Dark glasses in hinged frames swing in and out of a sextant's light paths, several on one pin, and friction holds each where it is put. This piece goes on both sides of every frame, so that moving one frame doesn't turn the next by more than 2°. The pin is 4.96 mm across, with two flats 3.5 mm apart; the frames turn on it with round bosses of 12 mm. The nearest fixed wall is 6.2 mm from the pin's axis, and each gap between frames may take up to 1 mm. A finger moves a frame with at most 5 N, 67 mm from the axis. Nothing is oiled, and salt gets in. Each instrument has nine, which makes 1,800 a year.

To stop the drag, the washer must not turn with the frame, so its hole copies the pin: 5 mm round with two flats 3.52 mm apart. With 0.02 mm of play it still slides on, but a frame that reverses can carry it through only about 0.65°. Flats 3.6 mm apart would let it slide on more easily, but also turn 3.3°, which misses the 2° allowed. The bracket holds the pin in a hole whose flats are 3.6 mm apart, so the pin itself can turn 3.3°, which makes about 4° at the washer. The bracket's designer is therefore asked to bring those flats in to 3.52 mm too, before any are made: the pin still slides in, and pin and washer turn 1.3° together. Neither hole may leave more than 0.03 mm of play, which would take up the whole 2°.

Phosphor bronze sheet, 0.8 mm thick, runs dry against brass without galling, resists salt and is hard enough for the flats. Of the 335 N·mm from the finger, half can reach each side of the frame. That is 48 N at the ends of the flats, 3.5 mm apart.

The outside is a plain 11 mm circle. It stays 0.7 mm clear of the nearest wall and just inside the 12 mm bosses, so no edge sticks out to catch a finger. At 1,800 a year the discs are laser cut with a little stock left in the hole, and a broach then sizes the round and both flats in one stroke.

The part in FreeCAD (millimetres):

```python
"""Shade washer."""

import FreeCAD as App
import Part
from FreeCAD import Vector

SHADE_WASHER_T = 0.8
SHADE_PIN_D = 5
PIN_FLATS = 3.5
FLATS_PLAY = 0.02


def keyed_hole(stock=0):
    """The hole for the pin and its flats, with so much stock left all round."""
    width = PIN_FLATS + FLATS_PLAY - 2 * stock
    pin = Part.makeCylinder(SHADE_PIN_D / 2 - stock, SHADE_WASHER_T)
    flats = Part.makeBox(
        2 * SHADE_PIN_D, width, SHADE_WASHER_T, Vector(-SHADE_PIN_D, -width / 2, 0)
    )
    return pin.common(flats)


hole = keyed_hole()
washer = Part.makeCylinder(5.5, SHADE_WASHER_T).cut(hole)

result = washer
Part.show(result)
```
